- Carries a WiFi video module above a drone's flight board and takes away its 1.2 W, in air that may be still before take-off. All this sits inside the drone's vented plastic shell. Room temperature is up to 35 °C.
- Datum: board's top face, on its centreline, level with the rear pair of screws.
- Board screws: at x ±11.8, y 0 and y 56.2. They are 1.4 mm with 2.7 mm heads.
- Module: 15 x 30 mm, 2 g, centred at y 36.7, on a 14 x 28 mm adhesive thermal pad.
- Below it: motor sockets 2 mm high near the middle of the board.
- A lead socket 2.9 mm high fills x 2.4 to 8.4, y 54.4 to 58.7, and must stay open to the front.
- Above it: a second board, 15.2 mm wide, 6.1 mm up, behind y 3.5.
- The flight board is 29 mm wide.
- Volume: 100,000 a year.

In still air the 1.2 W needs surface, so the part is a plate nearly as wide as the board: 27.6 x 51.4 mm, about 27 cm² over both faces. At 10 W/m²K that gives 1.2/(0.0027 x 10) = 44 K above the air around it. In a 35 °C room that makes 79 °C, plus whatever the air in the shell has warmed above the room. This is a rough figure, to be tested with the shell closed, against the module's rated temperature.

Aluminium 5052-H32 conducts well and bends without cracking at this gauge. At 100,000 a year, a progressive die cuts and bends the 0.4 mm sheet.

Four legs, each 4 mm wide, lift the plate to 5 mm overall. That leaves 4.6 mm beneath it for the sockets and 1.1 mm to the board above. The feet lie under the flight board's own screws, so no fasteners are added. Between the legs the plate is cut back, which gives the bends free ends and keeps the lead socket open.

The part in OpenSCAD (millimetres):

```openscad
// Heat spreader. A plate on four legs, whose feet lie under the flight board's screws.
//
// The origin is on the board's top face and centreline, 24.2 mm in front of the rear screws.

$fn = 96;
eps = 0.01;

SMALL_CLEAR = 1.6;
FLIGHT_SCREWS = [for (y = [32, -24.2], s = [-1, 1]) [s * 11.8, y]];
SPREADER_T = 0.4;
SPREADER_H = 5;
SPREADER_FOOT = [4, 4];
SPREADER_NOTCH = [1.8, 0.8];  // how far the plate is cut back between its legs, and the corners' radius

// The middle of the spreader's sheet from the side: rear foot, leg, plate, leg, front foot.
function spreader_line() =
    let (
        rear = FLIGHT_SCREWS[2][1], front = FLIGHT_SCREWS[0][1], half = SPREADER_FOOT[1] / 2,
        low = SPREADER_T / 2, high = SPREADER_H - SPREADER_T / 2, leg = half + 1.5 * SPREADER_T
    )
    [[rear - half, low], [rear + leg, low], [rear + leg, high],
     [front - leg, high], [front - leg, low], [front + half, low]];

line = spreader_line();
x = FLIGHT_SCREWS[1][0];

// All that lies below the sheet's middle, raised by d, with the bends rounded about common centres.
module below(d) {
    bend = 1.5 * SPREADER_T;
    rear = line[0][0] - SPREADER_H;
    front = line[5][0] + SPREADER_H;
    offset(r = -(bend - d)) offset(delta = bend - d)
        offset(r = bend + d) offset(delta = -(bend + d))
            offset(delta = d)
                polygon(concat(
                    [[rear, -SPREADER_H], [rear, line[0][1]]],
                    line,
                    [[front, line[5][1]], [front, -SPREADER_H]]
                ));
}

module sheet() {
    intersection() {
        difference() {
            below(SPREADER_T / 2);
            below(-SPREADER_T / 2);
        }
        translate([line[0][0], -1])
            square([line[5][0] - line[0][0], SPREADER_H + 2]);
    }
}

module rounded_rectangle(size, r) {
    offset(r = r) offset(delta = -r) square(size, center = true);
}

difference() {
    rotate([90, 0, 90])
        linear_extrude(height = 2 * x + SPREADER_FOOT[0], center = true)
            sheet();
    translate([0, 0, -eps])
        linear_extrude(height = SPREADER_H + 2 * eps) {
            for (end = [[line[2][0], -1], [line[3][0], 1]])
                translate([0, end[0] + end[1] * (5 - SPREADER_NOTCH[0])])
                    rounded_rectangle([2 * x - SPREADER_FOOT[0], 10], SPREADER_NOTCH[1]);
            for (p = FLIGHT_SCREWS)
                translate(p) circle(SMALL_CLEAR / 2);
        }
}
```
